- Holds a 13.8 kg battery down on the floor of a hand-pushed terminal.
- Datum: middle of the battery's flat top, which is 165 mm wide in the strap's direction.
- Two upright M6 rods pass the battery at 102 mm to either side of the datum. Nuts on them pull the strap down.
- The battery's carrying handles, 7 mm thick, cross its top parallel to the strap, 45 mm to either side of the datum. They must stay free to grip.
- Load: 3 g jolts in transport, about 400 N upward, spread over the battery's width.
- Closed but damp cabinet; the battery is changed with hand tools.
- 60 a year.

The strap is a beam on two rods. With 400 N spread over 165 mm, the bending moment in the middle is 200 N x (102 - 41) mm = 12.2 N·m.

A flat strip of 36 x 1.5 mm has a section modulus of only 13.5 mm³ and would see about 900 MPa. Folding up both edges to 14 mm raises it to about 152 mm³, and the stress falls to 80 MPa. So I use a channel of 1.5 mm 304, laser-cut and folded, which needs no coating in damp air.

The flat web lies on the battery and the edges point up, so nothing sharp presses on the lid. At 36 mm wide, the strap leaves more than 23 mm to each handle for fingers.

It is 236 mm long, with 6.6 mm holes 204 mm apart and 16 mm of metal beyond each hole's centre. The flanges' end corners are rounded to 3 mm.

The part in CadQuery (millimetres):

```python
"""Battery strap."""

import cadquery as cq

SHEET = 1.5
BEND_R = 2
CLEAR = {3: 3.4, 4: 4.5, 5: 5.5, 6: 6.6, 8: 9}  # clearance holes by thread
STRAP_L = 236
STRAP_W = 36
STRAP_H = 14
ROD_X = 102


def channel(length, width, height, t=SHEET, r=BEND_R):
    outer = (
        cq.Workplane("XY")
        .box(length, width, height, centered=(True, True, False))
        .edges("|X and <Z")
        .fillet(r + t)
    )
    inner = (
        cq.Workplane("XY", origin=(0, 0, t))
        .box(length, width - 2 * t, height - t, centered=(True, True, False))
        .edges("|X and <Z")
        .fillet(r)
    )
    return outer.cut(inner)


strap = (
    channel(STRAP_L, STRAP_W, STRAP_H)
    .edges("|Y")
    .edges(">Z")
    .fillet(3)
    .faces("<Z")
    .workplane(origin=(0, 0, 0))
    .pushPoints([(-ROD_X, 0), (ROD_X, 0)])
    .hole(CLEAR[6])
)

result = strap
```
